A vacuum gripper for glass panels hangs from a robot's flange. This part joins the flange to the gripper's frame. Datum: centre of the flange's face, z up into the robot.

- Flange to ISO 9409-1-125-6-M10: 160 mm outside pilot, six M10 threads on a 125 mm circle starting at 30 degrees, and one 10 mm pin on that circle at 0 degrees, standing 12 mm out.
- The screws are driven from below.
- Frame: two welded aluminium channels with their backs at x ±130, each 594 mm long, from z -57 to 43.
- The gripper comes off for repair and must return to the same place.
- Load: 100 kg carried, and wrist torque peaks of 2,900 N m.
- Every kilogram here is lost payload. Outdoor use, 100 a year.

Since the frame is welded aluminium, this part is a plate of the same kind: 6061-T6, 260 x 300 x 20 mm, laser-cut. The flange's seat and pin slot are then milled, and the bolt holes drilled. Its two 300 mm edges butt against the channels' backs and are welded there.

A 3 mm deep seat centres the plate on the 160 mm pilot. The pin only fixes the angle, so it gets a radial slot, 0.05 mm wider than the pin and 2 mm longer. Centring and pin can't fight, and the gripper returns to its place.

That slot is 14 mm deep. With the seat it uses 17 of the 20 mm and leaves a closed floor.

A 2,900 N m peak puts 11.2 kN on each edge. At the rim of the seat, 50 mm in, the 17 mm section sees 39 MPa, low enough for metal softened by welding.

CAD program (build123d, mm):

```python
"""Tool plate."""

import math
from collections import namedtuple
from build123d import *

CLEAR = {3: 3.4, 4: 4.5, 5: 5.5, 6: 6.6, 8: 9, 10: 11, 12: 13.5, 16: 17.5, 20: 22, 24: 25}
DOWEL = {6: 16, 10: 24}  # length by diameter; half of it stands in each piece
SEAT_PLAY = 0.1
PIN_SLOT_PLAY, PIN_SLOT_ROOM, PIN_SLOT_LEAD = 0.05, 2, 0.5  # across a dowel's slot, along it, and at its mouth
LEAD_IN = 1
PILOT_DEPTH = 3
Reducer = namedtuple("Reducer", "flange thick body back nose rise out bore offset case ring sleeve shaft ratio zero input_bearing", defaults=(0, None))
WRIST_REDUCER = Reducer(189, 20, 160, 5, 40, 70, 148, 0, 0, (175, 8, 12), (125, 10, 18), (-5, 40), 19, 126, 0, (35, 55, 10))
TOOL_FLANGE = (160, 80, 8)  # ISO 9409-1-125-6-M10: outside pilot, centring bore, their length
CHANNEL_X = 130
TOOL_PLATE = (300, 20)


def polar(r, degrees):
    return r * math.cos(math.radians(degrees)), r * math.sin(math.radians(degrees))


def ring(diameter, count, start=None):
    """Spots on a bolt circle, straddling the axes unless a start angle is given."""
    return [polar(diameter / 2, (180 / count if start is None else start) + 360 * k / count) for k in range(count)]


def level(z, x=0, y=0, way=1):
    return Plane((x, y, z), (1, 0, 0), (0, 0, way))


def outline(points, inset=0):
    """The face of a polygon (x, y, corner radius), counter-clockwise, drawn in by inset."""
    spots, turns = [Vector(p[0], p[1]) for p in points], []
    for k, here in enumerate(spots):
        a, b = (here - spots[k - 1]).normalized(), (spots[(k + 1) % len(spots)] - here).normalized()
        hand, inward = math.copysign(1, a.cross(b).Z), Vector(-a.Y - b.Y, a.X + b.X)
        here = here + inward * (inset / (1 + a.dot(b)))
        r = points[k][2] if len(points[k]) > 2 else 0
        r = max(r - hand * inset, 2) if r else 0
        half = math.acos(min(a.dot(b), 1)) / 2
        turns.append((here - a * r * math.tan(half), here + (b - a).normalized() * r * (1 / math.cos(half) - 1), here + b * r * math.tan(half)) if r else (here,))
    edges = []
    for turn, following in zip(turns, turns[1:] + turns[:1]):
        edges += [Edge.make_three_point_arc(*turn)] if len(turn) > 1 else []
        edges += [Edge.make_line(turn[-1], following[0])] if (following[0] - turn[-1]).length > 1e-4 else []
    return Face(Wire(edges))


def box_outline(x0, x1, y0, y1, r=0):
    return outline([(x0, y0, r), (x1, y0, r), (x1, y1, r), (x0, y1, r)])


def rod(plane, d, z0, z1, spot=(0, 0), d1=None):
    """A cylinder, or a cone to d1, that stands on a plane from z0 to z1."""
    low = Plane(plane.from_local_coords((*spot, min(z0, z1))), plane.x_dir, plane.z_dir)
    if d1 is None:
        return Solid.make_cylinder(d / 2, abs(z1 - z0), low)
    return Solid.make_cone(*((d / 2, d1 / 2) if z0 < z1 else (d1 / 2, d / 2)), abs(z1 - z0), low)


def drilled(plane, spots, d, depth, above=0):
    add([rod(plane, d, -depth, above, spot) for spot in spots], mode=Mode.SUBTRACT)


def cleared(plane, spots, m, depth):
    drilled(plane, spots, CLEAR[m], depth)


def seat(plane, d, depth, spot=(0, 0)):
    """A bored seat with its lead-in."""
    add(rod(plane, d, -depth, 0, spot), mode=Mode.SUBTRACT)
    add(rod(plane, d, -LEAD_IN, 0, spot, d + 2 * LEAD_IN), mode=Mode.SUBTRACT)


def case_pins(pattern, angle=0):
    """The dowel that clocks a flange, between two of its screws: spots, diameter."""
    return [polar(pattern[0] / 2, angle)], 10 if pattern[1] > 8 else 6


def dowel_depth(d):
    return DOWEL[d] / 2 + 2


def slotted(plane, spots, d, depth=None, room=PIN_SLOT_ROOM):
    """The flange's pilot centres the plate, and its dowel only clocks it: the dowel's slot points to the plane's origin."""
    r, lead = (d + PIN_SLOT_PLAY) / 2, PIN_SLOT_LEAD
    slot = box_outline(-r - room / 2, r + room / 2, -r, r, r)
    for u, v in spots:
        mouth = plane.location * Pos(u, v) * Rot(Z=math.degrees(math.atan2(v, u)))
        add(mouth * Solid.extrude(slot, (0, 0, -(depth or dowel_depth(d)))), mode=Mode.SUBTRACT)
        add(mouth * Pos(0, 0, -lead) * Solid.extrude_taper(slot, (0, 0, lead), -45), mode=Mode.SUBTRACT)


def tool_bolts():
    return ring(WRIST_REDUCER.ring[0], 6)


TOOL_SLOT = (Plane.XY, *case_pins(WRIST_REDUCER.ring))

with BuildPart() as part:
    extrude(level(PILOT_DEPTH) * box_outline(-CHANNEL_X, CHANNEL_X, -TOOL_PLATE[0] / 2, TOOL_PLATE[0] / 2), -TOOL_PLATE[1])
    seat(level(PILOT_DEPTH), TOOL_FLANGE[0] + SEAT_PLAY, PILOT_DEPTH)
    slotted(*TOOL_SLOT)
    cleared(Plane.XY, tool_bolts(), WRIST_REDUCER.ring[1], TOOL_PLATE[1])

result = part.part
```
